A pipette's 3.5 mm piston slides through an O-ring in the head of the tip cone, and this part keeps the ring in place, even when the cone is off for cleaning, yet lets a user pull it out by hand to change the ring. Below the cone's top face, which is 9.5 mm across, its bore narrows from 6.6 mm at the mouth to 6.1 mm within the first 0.7 mm, with a shallow groove 6.46 mm across at 4.2 to 4.6 mm and a step at 7.5 mm on which the 3.5 x 1.5 mm ring lies, needing 2.1 mm of height. The drive's nose stands 1 mm above the cone, with a 5.3 mm bore that is free for 1.4 mm, and a push of up to 30 N on the cone passes through this part into the nose; it meets sample vapour and 20 minutes in an autoclave at 121 °C, and 20,000 are made a year.

The ring needs 2.1 mm above a step that lies 7.5 mm down, so the nose of this part is 5.4 mm long. That makes it the upper wall of the seal's groove.

The nose is slit crosswise into four fingers with a small bead, 6.4 mm across. They spring in to pass the 6.1 mm bore and open again in the cone's groove. The bead slopes on both sides, so a pull by hand frees it. Without it, the ring could leave the cone with the piston.

A flange 1 mm thick fills the gap under the drive's nose. It carries the 30 N on about 37 mm² of the cone's top, or 0.8 MPa. Above it, a spigot of 5.18 mm centres the part in the nose's bore. It is 1.2 mm high, less than the free 1.4 mm.

The bore leaves 0.08 mm round the piston, so the rod runs on the seal and not on this part. PVDF stands vapour and steam and is springy enough for the fingers. It is moulded, with two slides to free the bead.

CAD program (build123d, mm):

```python
"""Seal retainer. Four fingers snap into the cone and keep the seal there at service; a pull frees them."""

from build123d import *

CUT = Mode.SUBTRACT
DRAFT = 0.6
PISTON_D = 3.5
NOSE_BORE = 5.3
FLANGE_D = 9.5
RETAINER_T = 1
RETAINER_NOSE = 5.4
BEAD = 0.15
BEAD_DOWN = 4.2
SEAL_BORE = 6.1


def turned(*points):
    """A round body about Z from its outline as (radius, height)."""
    with BuildPart() as part:
        with BuildSketch(Plane.XZ):
            Polygon(*points, align=None)
        revolve(axis=Axis.Z)
    return part.part


bore, nose, bead, spigot = PISTON_D / 2 + 0.08, SEAL_BORE / 2 - 0.03, SEAL_BORE / 2 + BEAD, NOSE_BORE / 2 - 0.06
with BuildPart() as part:
    add(turned((bore + 0.06, -RETAINER_NOSE), (nose - 0.1, -RETAINER_NOSE), (bead, -BEAD_DOWN - 0.3), (bead, -BEAD_DOWN), (nose, 0.2 - BEAD_DOWN), (nose, 0), (FLANGE_D / 2, 0),
               (FLANGE_D / 2, RETAINER_T), (spigot, RETAINER_T), (spigot, RETAINER_T + 1.2), (bore + 0.3, RETAINER_T + 1.2), (bore, RETAINER_T)))
    with BuildSketch():
        Rectangle(8, 0.5)
        Rectangle(0.5, 8)
    extrude(amount=-RETAINER_NOSE, taper=-DRAFT, mode=CUT)

result = part.part
```
